A laboratory turntable's vertical spindle runs in two ball bearings above a fixed deck. This part holds them in line. Heights are from the deck's top face.

- Bearings: two 6003, 35 mm outside and 10 mm wide. The lower starts at -2, in a 2 mm recess of the deck; the upper ends at +60. A loose 42 mm spacer parts their outer rings.
- The outer rings must be held endways.
- Deck: four M4 threads on a 58 mm circle, at 45° to the axes.
- The spindle is 22 mm across above the upper bearing. Its 38 mm flange turns above, underside at +66.
- Loads: 20 N downward, up to 190 mm off the axis; about 40 N sideways from a gear at height -30.
- Dry indoor use. 200 a year.

Both bearings must share one axis, so they sit in one straight 35 mm bore, finished in the same chucking as the face that stands on the deck. That makes it a turned part, and aluminium is ample for these loads.

The bore runs from the deck up to 60 mm and ends at a 3 mm lip, 31 mm inside. The lip catches the upper outer ring and passes the 22 mm spindle. Screwing the housing down holds bearing, spacer and bearing between lip and deck: 60 + 2 = 62 mm, the same as 10 + 42 + 10. That alone isn't reliable: each bearing may be up to 0.12 mm narrower than 10 mm, which would leave the outer rings up to 0.24 mm of play endways. So shim rings of 25 x 35 mm go between the upper outer ring and the lip, just thick enough that the flange stands clear of the deck, by 0.1 mm at most, before the screws are tightened. In steps of 0.1 mm, that takes 0.1 to 0.3 mm of shims.

The lower bearing reaches into the deck's recess and so centres the housing; no separate spigot is needed. The body is 44 mm across, which leaves a 4.5 mm wall. A 70 x 6 mm flange carries four 4.5 mm holes. The top, at 63 mm, stays 3 mm under the turning flange.

CAD program (build123d, mm):

```python
"""Bearing housing."""

import math
from build123d import *

UP = (0, 0, 1)
FRONT = (1, 0, 0)
RIGHT = (0, 1, 0)
UNDER = (Align.CENTER, Align.CENTER, Align.MAX)


def at(x, y, z, way=UP):
    """A place on a face, whose own z points out of that face."""
    return Location(Plane((x, y, z), x_dir=RIGHT if way[0] else FRONT, z_dir=way))


def polar(radius, angle):
    return radius * math.cos(math.radians(angle)), radius * math.sin(math.radians(angle))


def lifted(places, by):
    return [place * Pos(0, 0, by) for place in places]


CLEAR = {3: 3.4, 4: 4.5, 5: 5.5, 6: 6.6, 8: 8.2, 10: 10.2}
LEAD_IN = 0.5
DECK_TOP = 112
DECK_BORE = 31
BEARING_6003 = (17, 35, 10, 22.8)
BEARING_PILOT, BEARING_SPACE = 2, 42
LOW_BEARING = DECK_TOP - BEARING_PILOT
TOP_BEARING = LOW_BEARING + BEARING_6003[2] + BEARING_SPACE
HOUSING_D, HOUSING_FLANGE_D, HOUSING_FLANGE_T, HOUSING_LIP = 44, 70, 6, 3
HOUSING_SEAT = TOP_BEARING + BEARING_6003[2] - DECK_TOP  # shim rings 25 x 35 under the lip make up for narrow bearings
HOUSING_HOLES = [at(*polar(29, 45 + 90 * k), 0) for k in range(4)]


def holes(places, d, depth):
    with Locations(*places):
        Cylinder(d / 2, depth, align=UNDER, mode=Mode.SUBTRACT)


def turned(profile, mode=Mode.ADD):
    """A round body about z from its half section, as (diameter, z)."""
    with BuildSketch(Plane.XZ) as section:
        Polygon(*[(d / 2, z) for d, z in profile], align=None)
    revolve(section.sketch, Axis.Z, mode=mode)


seat, top, c = BEARING_6003[1], HOUSING_SEAT + HOUSING_LIP, LEAD_IN
with BuildPart() as housing:
    turned([(seat + 2 * c, 0), (HOUSING_FLANGE_D - 2 * c, 0), (HOUSING_FLANGE_D, c), (HOUSING_FLANGE_D, HOUSING_FLANGE_T - c), (HOUSING_FLANGE_D - 2 * c, HOUSING_FLANGE_T),
            (HOUSING_D, HOUSING_FLANGE_T), (HOUSING_D, top - c), (HOUSING_D - 2 * c, top), (DECK_BORE, top), (DECK_BORE, HOUSING_SEAT), (seat, HOUSING_SEAT), (seat, c)])
    holes(lifted(HOUSING_HOLES, HOUSING_FLANGE_T), CLEAR[4], HOUSING_FLANGE_T)

result = housing.part
```
